Each side brush of a robot vacuum cleaner has a soft hub of thermoplastic rubber, moulded round this part, which connects it to the drive. Datum: the lower end of the drive shaft, on its axis, heights upward.

- Shaft: a 4.1 mm square with 0.5 mm corners, from 0 to 3.5 mm, then a round shoulder.
- One 2.2 × 9.5 mm screw from below, head 4.2 mm across and 1.8 mm high. The head must not stand out.
- A felt washer, 13 mm outside and 6 mm inside, lies at 3.5 mm.
- Soft hub: 26 mm across, from −3.5 to 1.5 mm. Three bristle tufts, 120° apart, start 16 mm from the axis.
- The floor lies at −8.2 mm.
- 160 rpm; 0.2 N m when the brush jams.
- Yearly need: 200,000.

Soft rubber alone would round out on a 4 mm square, so the socket belongs in a hard piece. Nylon keeps its shape when the hub is moulded over it.

The core is 9 mm across and 7 mm high. The socket is 4.2 mm square and 3.5 mm deep, with about 1.7 mm of wall left at its corners. Below it a 1.5 mm floor takes the screw's clamping. The head sits in a recess 5 mm across and 2 mm deep, 0.2 mm below the surface.

Three lobes carry the torque into the rubber. Each is 5 mm wide and 1.6 mm thick and reaches 9 mm from the axis, well short of the tufts. At 0.2 N m a lobe pushes with 200/(3 × 6.75) = 10 N on about 7 mm², or 1.4 MPa.

The mould parts through the lobes, and the body tapers both ways from there.

The part in CadQuery (millimetres):

```python
"""Brush core. The hard middle of a brush: a socket for the square, and three lobes that key the soft hub.
Here z = 0 is the floor; the lower end of the drive shaft lies at z = 8.2."""

import math
import cadquery as cq

DRAFT = 0.6  # degrees, on moulded walls
SMALL_CLEAR = 2.5
TUFTS = 3
BRUSH_Z = 4.7
BRUSH_SQUARE = 4.1
BRUSH_CORE_D = 9
BRUSH_SEAT, BRUSH_TOP = BRUSH_Z + 2, BRUSH_Z + 7  # the screw's head lies sunk in the core

middle = BRUSH_Z + 2.3
lean = math.tan(math.radians(DRAFT))

# The round body, widest at the middle, with the screw's hole and the seat for its head
core = (
    cq.Workplane("XZ")
    .polyline(
        [
            (5 / 2, BRUSH_Z),
            (BRUSH_CORE_D / 2 - (middle - BRUSH_Z) * lean, BRUSH_Z),
            (BRUSH_CORE_D / 2, middle),
            (BRUSH_CORE_D / 2 - (BRUSH_TOP - middle) * lean, BRUSH_TOP),
            (SMALL_CLEAR / 2, BRUSH_TOP),
            (SMALL_CLEAR / 2, BRUSH_SEAT),
            (5 / 2 - (BRUSH_SEAT - BRUSH_Z) * lean, BRUSH_SEAT),
        ]
    )
    .close()
    .revolve(360, (0, 0), (0, 1))
)

# The lobes
lobe = cq.Workplane("XY").box(6, 5, 1.6).edges("|Z").fillet(1).translate((6, 0, middle))
for k in range(TUFTS):
    core = core.union(lobe.rotate((0, 0, 0), (0, 0, 1), 360 * k / TUFTS))

# The socket for the square
square = cq.Sketch().rect(BRUSH_SQUARE + 0.1, BRUSH_SQUARE + 0.1).vertices().fillet(0.5)
socket = (
    cq.Workplane("XY", origin=(0, 0, BRUSH_TOP))
    .placeSketch(square)
    .extrude(BRUSH_SEAT + 1.5 - BRUSH_TOP, taper=DRAFT)
)

result = core.cut(socket)
```
